- Holds the fixed end of one balance spring on a desk lamp, beside the foot of the lower arm.
- Datum: the front pivot screw; x forward, z up, distances outward from the swivel's side face.
- It bears flat on that face under two M4 screws, at (0, 0) and (−23.7, 19.9). An 8 mm disc spring presses round each screw.
- Below the line of the screws that face is hollow, down to 13 mm under the datum, and the plate covers the hollow. The swivel turns in a socket whose mouth is at (−26, −18); the plate stays 3 mm above the mouth.
- A spring stud is riveted in at (0, 53), with a 3 mm tail. Its seat must lie 15.5 mm out from the swivel's face.
- The spring hooks on 5.5 mm beyond that seat and pulls with up to 31 N. Its direction swings from up and back at 46° to 36° below level, forward.
- Seen and touched, white, dry rooms.
- 100,000 a year.

The stud's seat stands well outside the screws' plane, so a flat blank is cranked rather than built up. Two opposite bends of 32°, 2.3 mm inside radius, move the ear out by 14 mm; the sheet's own 1.5 mm makes up the 15.5.

The spring pulls about 20 mm outside the plate's middle, which gives 31 × 20.3 = 0.63 N m. If only a 10 mm width took this, the stress would be 630 × 6 / (10 × 1.5²) = 168 MPa. S355 bears that twice over; soft drawing sheet might not.

The first bend starts 7.5 mm from the line through the pivots, clear of the disc springs. The second ends about 9 mm before the stud, which therefore rivets on flat metal. The eyes have 5.5 mm radius round 4.3 mm holes, and the ear has 5 mm round a 3.3 mm hole that the tail swells to fill. A short heel points down behind the pivots and covers the hollow in the swivel's face.

A press die blanks, pierces and bends it, and powder coat follows. The two screw holes allow for that: the screws' plain shanks measure 4 mm, and a coat of 0.06 to 0.08 mm would leave only 3.94 to 3.98 mm of a 4.1 mm hole. Pierced at 4.3 mm, they keep at least 4.14 mm when coated.

The model, in FreeCAD:

```python
"""Near base plate.

The origin is the front pivot, on the swivel's face, and Z points outward from that face.
X runs through both pivots, so the rear one is at (-31, 0): the brief's x and z are turned by 40 degrees here.
"""

import math
import FreeCAD as App
import Part
from FreeCAD import Vector

LOWER_LINK, LOWER_LINK_ANGLE = 31, 140  # from the front bar's pivots to the rear bar's
PIVOT_HOLE = 4.3  # as pierced; the powder coat leaves at least 4.14 for the screws' plain 4 mm shanks
PLATE, EYE, BEND_R, BEND_K = 1.5, 5.5, 2.3, 0.43
RIVET_PLAY = 0.3  # room round a rivet's tail, which swells to fill it
BASE_PIVOT = Vector(26, 18, 0)  # front pivot, from the socket's mouth
EAR = Vector(0, 53, 0)
EAR_R = 5
EAR_CRANK = (7.5, 14, 32)  # starts this far from the pivots' line, offset, angle
STUD_TAIL = 3
COLLAR = (15, 3)
FAR = 400


def turned(vector, angle):
    a = math.radians(angle)
    return Vector(vector.x * math.cos(a) - vector.y * math.sin(a), vector.x * math.sin(a) + vector.y * math.cos(a), 0)


def polar(length, angle):
    return turned(Vector(length, 0, 0), angle)


TO_REAR = polar(LOWER_LINK, LOWER_LINK_ANGLE)
BASE_TURN = LOWER_LINK_ANGLE - 180


def rounded(circles):
    """The outline that runs anticlockwise round circles (centre, radius; negative if hollow)."""
    following = circles[1:] + circles[:1]
    normals = [turned((b - a).normalize(), -math.degrees(math.acos((ra - rb) / (b - a).Length)))
               for (a, ra), (b, rb) in zip(circles, following)]
    edges = []
    for (a, ra), (b, rb), m, n in zip(circles, following, normals[-1:] + normals, normals):
        edges.append(Part.Arc(a + m * ra, a + (m + n).normalize() * ra, a + n * ra).toShape())
        edges.append(Part.LineSegment(a + n * ra, b + n * rb).toShape())
    return Part.Wire(edges)


def allowance(angle):
    return math.radians(abs(angle)) * (BEND_R + BEND_K * PLATE)


def crank(start, offset, angle):
    """A crank's two bends (where each starts in the flat, angle), the run that it covers, and what the flat is longer by."""
    a, r = math.radians(angle), 2 * BEND_R + PLATE
    slope = (offset - r * (1 - math.cos(a))) / math.sin(a)
    run = r * math.sin(a) + slope * math.cos(a)
    return [(start, angle), (start + allowance(angle) + slope, -angle)], run, 2 * allowance(angle) + slope - run


def unfolded(point, turn, sizes):
    """Where a place on a cranked plate lies in its flat."""
    p, (_, run, extra) = turned(point, -turn), crank(*sizes)
    return p + Vector(0, extra * min(max((p.y - sizes[0]) / run, 0), 1), 0)


def folded(flat, bends):
    """The flat, one plate thick, folded about lines along X."""
    place, start = App.Placement(), -FAR
    face = min(flat.Faces, key=lambda f: f.CenterOfMass.z)
    pieces = []
    for end, angle in [*bends, (FAR, 0)]:
        strip = Part.makeBox(FAR, end - start, FAR, Vector(-FAR / 2, start, -FAR / 2))
        piece = flat.common(strip).Solids[0]
        piece.Placement = place
        pieces.append(piece)
        if angle:
            centre, cuts = PLATE + BEND_R if angle > 0 else -BEND_R, []
            for share in (0, 0.5, 1):
                start = end + share * allowance(angle)
                turn = (place * App.Placement(Vector(0, end, centre), App.Rotation(Vector(1, 0, 0), share * angle))
                        * App.Placement(Vector(0, -start, -centre), App.Rotation()))
                across = face.common(Part.makeLine(Vector(-FAR, start, 0), Vector(FAR, start, 0)))
                xs = [v.X for v in across.Vertexes]
                left, right = min(xs), max(xs)
                cut = Part.makePolygon(
                    [Vector(left, start, 0), Vector(right, start, 0), Vector(right, start, PLATE), Vector(left, start, PLATE),
                     Vector(left, start, 0)])
                cut.Placement = turn
                cuts.append(cut)
            pieces.append(Part.makeLoft(cuts, True))
            place = turn
    return pieces[0].multiFuse(pieces[1:])


HEEL = [(Vector(-1.5, COLLAR[1] + 2, 0) - BASE_PIVOT, 2), (Vector(2, COLLAR[1] + 2, 0) - BASE_PIVOT, 2)]


def base_plate_flat():
    """Outline, holes (centre, diameter) and bends."""
    circles = [*HEEL, (Vector(), EYE), (Vector(10, 14, 0), -10), (EAR, EAR_R), (TO_REAR + Vector(-3, 16, 0), -9), (TO_REAR, EYE)]
    holes = [(Vector(), PIVOT_HOLE), (TO_REAR, PIVOT_HOLE), (EAR, STUD_TAIL + RIVET_PLAY)]
    outline, holes = ([(unfolded(c, BASE_TURN, EAR_CRANK), size) for c, size in row] for row in (circles, holes))
    return rounded(outline), holes, crank(*EAR_CRANK)[0]


def make_cranked_plate(outline, holes, bends, hand):
    """hand: 1 for the near plate, -1 for the far one."""
    flat = Part.Face(outline).extrude(Vector(0, 0, PLATE))
    for centre, d in holes:
        flat = flat.cut(Part.makeCylinder(d / 2, PLATE, centre))
    return folded(flat, [(y, hand * angle) for y, angle in bends])


hand = 1

result = make_cranked_plate(*base_plate_flat(), hand)
Part.show(result)
```
